- Houses the gears of a toy robot's left wheel drive and holds their shafts in line, with grease inside and hair outside.
- Datum: the pod's seam plane (x outward), y to the rear, z from the floor.
- Shafts at (y, z), with gear tip radius: axle (6, 12), 7.3 mm; pins (-2.4, 16.5), 7.0; (-9.7, 21.0), 6.6; (-17.2, 24.4), 5.4. Gears fill x = -6.6 to 1.8.
- Motor axis (-18.2, 17.6); the lid's motor cup enters here with a radius of 7.2 mm.
- Axle 2 mm, turning; its inner end must stay reachable. Pins 1.5 × 12 mm, fixed, starting at x = -8.3.
- The lid closes at x = 2.2.
- Outer base: 4.2 mm bosses at (21.5, 11.8) and (-28.4, 21.6), ending at x = 1.2; a plain post at (-28, 10), ending at x = 2.2.
- Load: 80 mN m at the axle in a stall, 12 N at its gear.
- 100,000 a year.

One moulding that carries every shaft keeps the gear centres true, so I make the case a single cup, injection moulded in acetal, with 1.2 mm walls. Acetal also serves as the axle's bearing. The gear sits nearer the lid, so this end takes about a third of the 12 N: 4 / (2 × 1.2) = 1.7 MPa.

The axle's hole goes right through, so its end can be supported while the wheel is pressed on. The three pins are pressed into seats of 1.485 mm. Thrust pads of 2.6 mm are small enough for the neighbouring gears' tips to pass.

The cup follows the gears with 0.4 mm of room at the rim; draft and the radius at the floor narrow this to between 0.2 and 0.3 mm at the lowest gear, which still runs clear. Inside corners have a radius of 0.6 mm.

Two ears fit over the base's bosses. The one near the wheel is round and locates the case; the other is a slot 0.3 mm longer, which allows for shrinkage. A third foot steadies it. Two dowels and two pilot bosses receive the lid.

The model, in CadQuery:

```python
"""Left gear case."""

import math
import cadquery as cq

RIB_DRAFT = 0.6
PLAY = 0.2
PILOT_D = 1.6
CLEAR_D = 2.3
BOSS_D = 4.2
PILOT_DEPTH = 7.5
PIN_D = 1.5
WHEEL_AT = (6, 12)
PRESS_BORE = 0.99  # of the gear pin: a light press, so that its boss does not split
AXLE_PLAY = 0.1
STAGES = [(10, 28, 0.5, 0.35, 152), (9, 34, 0.4, 0.45, 148), (9, 32, 0.4, 0.45, 156), (8, 26, 0.4, 0.45, 261)]
GEAR_X = -6.6
OUTPUT_HUB_D = 4.2
THRUST_D = 2.6
PIN_BOSS_D = 3.5
GEAR_PIN_X = -8.3
CASE_X = -8.2
CASE_WALL = 1.2
CASE_RIM_X = 2.2
CASE_GAP = 0.4
CASE_BOSS_L = 8.3
CASE_SCREWS, LID_DOWELS, LID_DOWEL_D, LID_DOWEL_L = [(7.2, 22.6), (-24.6, 28.2)], [(15.8, 11.9), (-27.7, 15.9)], 1.8, 2.6
CASE_EARS, CASE_FOOT = [(21.5, 11.8), (-28.4, 21.6)], (-28, 10)  # two screwed seats and a plain one
CASE_BOSS_D, CASE_FILLET, CASE_LEAD = 4.8, CASE_WALL / 2, 0.4
EAR_D, EAR_T, EAR_RECESS, EAR_SLOT = 6.4, 2.5, 1, 0.3
AXLE_D = 2
MOTOR_D = 12
SHAFTS = [WHEEL_AT]
for pinion, gear, module, _, angle in STAGES:
    reach = module * (pinion + gear) / 2
    SHAFTS.append((
        SHAFTS[-1][0] + reach * math.cos(math.radians(angle)),
        SHAFTS[-1][1] + reach * math.sin(math.radians(angle))))
MOTOR_AT = SHAFTS[-1]


def slope(degrees):
    return math.tan(math.radians(degrees))


def strip(a, b, width):
    """The corners of a rib from a to b."""
    a, b = cq.Vector(*a), cq.Vector(*b)
    across = (b - a).normalized().cross(cq.Vector(0, 0, width / 2))
    return [p.toTuple()[:2] for p in (a + across, b + across, b - across, a - across)]


def at_x(x):
    """The plane of (y, z) at x."""
    return cq.Workplane("YZ", origin=(x, 0, 0))


def along(at, way):
    """A plane through the x-wise axis of a round feature: its own x runs from at along way."""
    return cq.Workplane(cq.Plane(origin=at, xDir=way, normal=(0, 0, 1)))


def turned(at, way, profile):
    """A body of revolution from its (height, radius) corners, which stands at a point and runs along way."""
    return along(at, way).polyline(profile).close().revolve(360, (0, 0, 0), (1, 0, 0))


def root_fillet(at, way, d, r):
    """The ring that rounds the root of a boss, d across, which stands on a flat wall."""
    mid = r * (1 - math.sqrt(0.5))
    return (
        along(at, way)
        .moveTo(0, 0)
        .lineTo(0, d / 2 + r)
        .threePointArc((mid, d / 2 + mid), (r, d / 2))
        .lineTo(r, 0)
        .close()
        .revolve(360, (0, 0, 0), (1, 0, 0))
    )


def pilot_hole(at, way, depth):
    """The pilot of a thread-forming screw, with its lead-in."""
    lead = 0.3
    return turned(at, way, [(0, 0), (0, PILOT_D / 2 + lead), (lead, PILOT_D / 2), (depth, PILOT_D / 2 - depth * slope(RIB_DRAFT)), (depth, 0)])


def pin_seat(at, way, d, depth, lead=0.2):
    """A hole for a pin or shaft, with its lead-in."""
    return turned(at, way, [(0, 0), (0, d / 2 + lead), (lead, d / 2), (depth, d / 2), (depth, 0)])


def dowel(at, way, d, length, lead=0.4):
    """A moulded pin, d across at its root, with a lead-in at its tip."""
    tip = d / 2 - length * slope(RIB_DRAFT)
    return turned(at, way, [(0, 0), (0, d / 2), (length - lead, tip), (length, tip - lead), (length, 0)])


def tip_radius(teeth, module, shift):
    return module * (teeth / 2 + 1 + shift - 0.15 * (shift > 0))


def chamber_radii():
    """The room in the gear case round each shaft, from the wheel to the motor."""
    return [*(tip_radius(gear, module, -shift) + CASE_GAP for _, gear, module, shift, _ in STAGES), MOTOR_D / 2 + CASE_WALL + 0.3]


def case_outline(grow, bosses=(), blend=CASE_FILLET):
    """The chambers widened by grow, with bosses as (centre, radius), and a radius wherever two of them meet."""
    discs = [
        cq.Face.makeFromWires(cq.Wire.makeCircle(r + blend, cq.Vector(*at), cq.Vector(0, 0, 1)))
        for at, r in (*zip(SHAFTS, (r + grow for r in chamber_radii())), *bosses)
    ]
    lobes = discs[0].fuse(*discs[1:]).clean()
    return lobes.Faces()[0].outerWire().offset2D(-blend)[0]


def case_cup(outline, x, edge):
    """An outline drawn with draft from the case's rim to x, where its edge is rounded."""
    end = outline.offset2D(-(CASE_RIM_X - x) * slope(RIB_DRAFT), "intersection")[0]
    sections = [outline.moved(at_x(CASE_RIM_X).plane.location), end.moved(at_x(x).plane.location)]
    cup = cq.Workplane(obj=cq.Solid.makeLoft(sections, True))
    if edge:
        cup = cup.faces("<X").edges().fillet(edge)
    return cup


def make_left_gear_case():
    floor, pad, out, inward = CASE_X + CASE_WALL, GEAR_X - 0.1, (1, 0, 0), (-1, 0, 0)
    rear, front = CASE_EARS
    case = case_cup(case_outline(CASE_WALL), CASE_X, CASE_FILLET + CASE_WALL)
    case = case.union(case_cup(case_outline(CASE_WALL, [(at, CASE_BOSS_D / 2) for at in CASE_SCREWS]), CASE_RIM_X - CASE_BOSS_L, 0))

    # Ears and foot, on webs that also carry the lid's dowels
    rim = at_x(CASE_RIM_X)
    front_web = [(front[0] - 2, front[1]), (CASE_FOOT[0] - 2, CASE_FOOT[1]), (MOTOR_AT[0], CASE_FOOT[1]), (MOTOR_AT[0], front[1])]
    ears = (
        at_x(CASE_RIM_X).pushPoints([*CASE_EARS, CASE_FOOT]).circle(EAR_D / 2).extrude(-EAR_T)
        .union(at_x(CASE_RIM_X).polyline(strip(WHEEL_AT, rear, 4)).close().extrude(-EAR_T))
        .union(at_x(CASE_RIM_X).polyline(front_web).close().extrude(-EAR_T))
    )
    case = case.union(ears)
    for at in LID_DOWELS:
        case = case.union(dowel((CASE_RIM_X, *at), out, LID_DOWEL_D, LID_DOWEL_L))
    case = case.cut(case_cup(case_outline(0, blend=CASE_FILLET + CASE_WALL), floor, CASE_FILLET))

    # The chamfer leads the lid's cup in and clears the radius at its root
    lead_r, lead_l = chamber_radii()[-1] + CASE_LEAD, 2 * CASE_LEAD
    case = case.cut(turned((CASE_RIM_X, *MOTOR_AT), inward, [(0, 0), (0, lead_r), (lead_l, lead_r - lead_l), (lead_l, 0)]))

    # The gear pins are pressed into their seats; each thrust pad is small enough for the neighbouring gear's tips to pass it
    for at in SHAFTS[1:-1]:
        case = (
            case
            .union(at_x(GEAR_PIN_X - 0.8).moveTo(*at).circle(PIN_BOSS_D / 2).extrude(floor - GEAR_PIN_X + 0.8))
            .union(at_x(floor).moveTo(*at).circle(THRUST_D / 2).extrude(pad - floor))
            .union(root_fillet((CASE_X, *at), inward, PIN_BOSS_D, CASE_FILLET))
            .cut(pin_seat((pad, *at), inward, PIN_D * PRESS_BORE, pad - GEAR_PIN_X))
        )
    case = case.union(at_x(floor).moveTo(*WHEEL_AT).circle(OUTPUT_HUB_D / 2).extrude(pad - floor))
    case = case.cut(pin_seat((pad, *WHEEL_AT), inward, AXLE_D + AXLE_PLAY, 3, 0.3))
    for at in CASE_SCREWS:
        case = case.cut(pilot_hole((CASE_RIM_X, *at), inward, PILOT_DEPTH))

    # The ears fit over two bosses of the base: the one by the wheel locates the case, the other is a slot
    recesses = (
        rim.moveTo(*rear).circle((BOSS_D + PLAY / 2) / 2)
        .moveTo(*front).slot2D(BOSS_D + PLAY / 2 + EAR_SLOT, BOSS_D + PLAY / 2)
        .extrude(-EAR_RECESS)
    )
    case = case.cut(recesses)
    return case.cut(at_x(CASE_RIM_X).pushPoints(CASE_EARS).circle(CLEAR_D / 2).extrude(-EAR_T))


result = make_left_gear_case()
```
